A 120 mm pivot pin runs through both side plates of an ironworker's frame, its ends flush with their outer faces. At the rear, something must tie the pin to the frame and let grease in. Datum: the pin's axis on the rear plate's outer face; angles run anticlockwise from the right, as seen from the machine's front.
- Pin end: three M10 threads on a 98 mm circle, at 90, 156 and 336 degrees. An 8 mm grease way opens in its centre.
- Rear plate: two M10 threads, 22 mm to each side and 92 mm below the axis.
- Grease nipple: M8 x 1 with a 5.5 mm thread, reached from behind.
- The pin must neither creep endways nor turn. Cutting loads go straight from pin to plates. The greased bush on the pin drags less than the pin's dry seats hold.
- 300 machines a year, used indoors.

No cutting load passes through this cap; it only locates the pin. A flat piece of 12 mm S235, laser cut, drilled, tapped and painted, is enough, and it needs no tooling.

A 124 mm disc covers the pin's end and takes its three screws. From it an 80 mm wide tail reaches 110 mm below the axis, to the two threads in the frame. With both ends of the cap screwed down, the pin can move neither way along its axis. The tail also stops it from turning: its screws sit 95 mm from the axis, so they have a good lever against what little drag gets past the pin's dry seats.

The nipple screws into the centre of the disc, directly over the pin's grease way, so no separate pipe or drilling is needed. At 12 mm the plate gives its 5.5 mm thread more than full depth.

CAD program (FreeCAD, mm):

```python
"""Rear pivot cap.

The origin lies on the pin's axis at the cap's mid-thickness, 6 mm behind the rear plate's outer face.
Seen from the machine's front, x points right, y to the rear and z up.
"""

import math
import FreeCAD as App
import Part
from FreeCAD import Vector

REAR = Vector(0, 1, 0)
SIDES = (-1, 1)  # left and right
METRIC = {4: (0.7, 4.5, 7, 3, 8), 5: (0.8, 5.5, 8.5, 4, 10), 6: (1, 6.6, 10, 5, 11), 8: (1.25, 9, 13, 6, 15), 10: (1.5, 11, 16, 8, 18),
          12: (1.75, 13.5, 18, 10, 20), 16: (2, 17.5, 24, 14, 26), 20: (2.5, 22, 30, 17, 33)}
NIPPLE_D = 8
CAP_TAIL, CAP_TAIL_SCREWS = (80, 110), [(s * 22, -92) for s in SIDES]  # the rear cap holds the pin to the frame by its tail
CAP_D, CAP_T, CAP_SCREW_R, CAP_SCREW_ANGLES = 124, 12, 49, (90, 156, 336)


def polar(radius, angle):
    return radius * math.cos(math.radians(angle)), radius * math.sin(math.radians(angle))


def at_y(points, y):
    return [Vector(x, y, z) for x, z in points]


def boss(points, along, diameter, length):
    return [Part.makeCylinder(diameter / 2, length, p, along) for p in points]


def clear(points, along, thread, depth):
    """Clearance holes for a screw."""
    return boss(points, along, METRIC[thread][1], depth)


width, length = CAP_TAIL
centre = Vector(0, -CAP_T / 2, 0)
disc = Part.makeCylinder(CAP_D / 2, CAP_T, centre, REAR)

tail = Part.makeBox(width, CAP_T, length, Vector(-width / 2, -CAP_T / 2, -length))
corners = [e for e in tail.Edges
           if abs(e.CenterOfMass.x) > width / 2 - 0.01 and e.CenterOfMass.z < -length + 0.01]
tail = tail.makeFillet(12, corners)

screws = [polar(CAP_SCREW_R, a) for a in CAP_SCREW_ANGLES] + CAP_TAIL_SCREWS
holes = clear(at_y(screws, -CAP_T / 2), REAR, 10, CAP_T)
holes += boss([centre], REAR, NIPPLE_D, CAP_T)

cap = disc.fuse(tail).removeSplitter()
result = cap.cut(holes).removeSplitter()
Part.show(result)
```
